Join two shafts in a pool robot's track drive. They sit in separate plastic housings and can be up to 0.4 mm out of line.

Datum: the face of the motor housing's seal boss. The motor shaft, 8 mm thick, stands out 8.2 mm; its last 7.5 mm has two flats, 6 mm across. The driven shaft is 7.8 mm thick and starts at 10.5 mm. Its first 8 mm has one flat, 3 mm from the axis. That shaft has a single bush, centred at 25 mm, so your part must also carry its inner end. The bush's boss begins at 19 mm. Around the axis there is a slot 16 mm wide.

The part is fitted to the driven shaft first, then slipped blind over the motor's. It runs under water at 110 rpm with 0.6 N m, and 1.7 N m at peak. 60,000 a year.

One end has to be tight and the other loose. The driven shaft is pressed into a D-shaped socket of 7.7 mm, 0.1 mm under its size, so the sleeve stays on it during assembly. The motor's end gets 0.25 mm of play, both on the diameter and across the flats.

From the motor's socket to the bush is about 21 mm, so 0.4 mm of offset tilts the shaft by 1.1°. Over 7.2 mm of engagement the play allows 2°. A lead-in at the mouth centres the shaft blind; the driven shaft is then turned, by half a turn at most, until the flats slip in.

At 1.7 N m the corners of the motor's two flats press with 1.7 / 0.0053 = 320 N. The driven shaft has one flat, whose corner presses with a lever of only 2.5 mm about the axis: once the press fit has relaxed, it presses with up to 1.7 / 0.0025 = 680 N. That calls for glass-filled nylon, PA6-GF30.

The sleeve is 14 mm thick and 17.5 mm long, and leaves 1 mm to the seal boss and 0.5 mm to the bush's boss. A 1.5 mm web between the sockets stops the driven shaft and stays 0.8 mm clear of the motor's. Each half of the injection mould forms one socket, and a 4 mm hole in the web lets water and air through.

CAD program (build123d, mm):

```python
"""Coupling. Pressed on the driven shaft, it slips over the motor's shaft with play. The driven shaft rests there and in one bush, and tilts
to suit 0.4 of offset between the two housings. z = 0 is the sleeve's motor end, 1 mm out from the face of the seal boss; z runs toward the driven shaft"""

import math
from build123d import *

DRAFT = 1  # degrees
FACE = 8
SHAFT_D, SHAFT_FLAT = 8, 7
EDGE = 0.5  # chamfer of shaft ends
PLAY = 0.2  # of a shaft in its bush, taken off the shaft; the press fit and the swelling of acetal use up 0.07
COUPLING_D = 14
COUPLING_WEB = 1.5
TANG, TANG_PLAY = (6, 7.5), 0.25  # a drive motor's shaft ends in two flats: across, long; their play in the coupling


def slope(degrees):
    return math.tan(math.radians(degrees))


def post(at, z0, z1, d, draft=DRAFT):
    """A boss or a core pin: d across at z0, narrowing toward z1."""
    base = Plane((at[0], at[1], z0), x_dir=(1, 0, 0), z_dir=(0, 0, z1 - z0))
    if not draft:
        return Solid.make_cylinder(d / 2, abs(z1 - z0), base)
    return Solid.make_cone(d / 2, d / 2 - abs(z1 - z0) * slope(draft), abs(z1 - z0), base)


def rod(at, z0, z1, d):
    return post(at, z0, z1, d, 0)


def lead_in(at, mouth, end, d, flare):
    """The cone at the mouth of a bore that is d across."""
    return Solid.make_cone(d / 2 + flare, d / 2, abs(end - mouth), Plane((*at, mouth), x_dir=(1, 0, 0), z_dir=(0, 0, end - mouth)))


def block(x0, x1, y0, y1, z0, z1):
    return Solid.make_box(abs(x1 - x0), abs(y1 - y0), abs(z1 - z0), Plane((min(x0, x1), min(y0, y1), min(z0, z1))))


def flatted(z0, z1, d=SHAFT_D):
    """The end of a shaft with its flat toward +x."""
    return rod((0, 0), z0, z1, d) - block(SHAFT_FLAT - SHAFT_D / 2, d, -d, d, z0 - 1, z1 + 1)


O = (0, 0)
PRESSED_D = SHAFT_D - PLAY - 0.1
COUPLING_L = 2 * FACE + COUPLING_WEB


def tang(z0, z1, play=0):
    """The end of a drive motor's shaft, with its two flats."""
    half = (TANG[0] + play) / 2
    return rod(O, z0, z1, SHAFT_D + play) & block(-half, half, -SHAFT_D, SHAFT_D, z0, z1)


with BuildPart() as sleeve:
    add([post(O, FACE, 0, COUPLING_D), post(O, FACE, COUPLING_L, COUPLING_D)])
    add([tang(-1, FACE, TANG_PLAY), flatted(COUPLING_L - FACE, COUPLING_L + 1, PRESSED_D), rod(O, 0, COUPLING_L, 4)], mode=Mode.SUBTRACT)
    add([lead_in(O, 0, 1, TANG[0] + TANG_PLAY, 1.5), lead_in(O, COUPLING_L, COUPLING_L - EDGE, PRESSED_D, EDGE)], mode=Mode.SUBTRACT)

result = sleeve.part
```
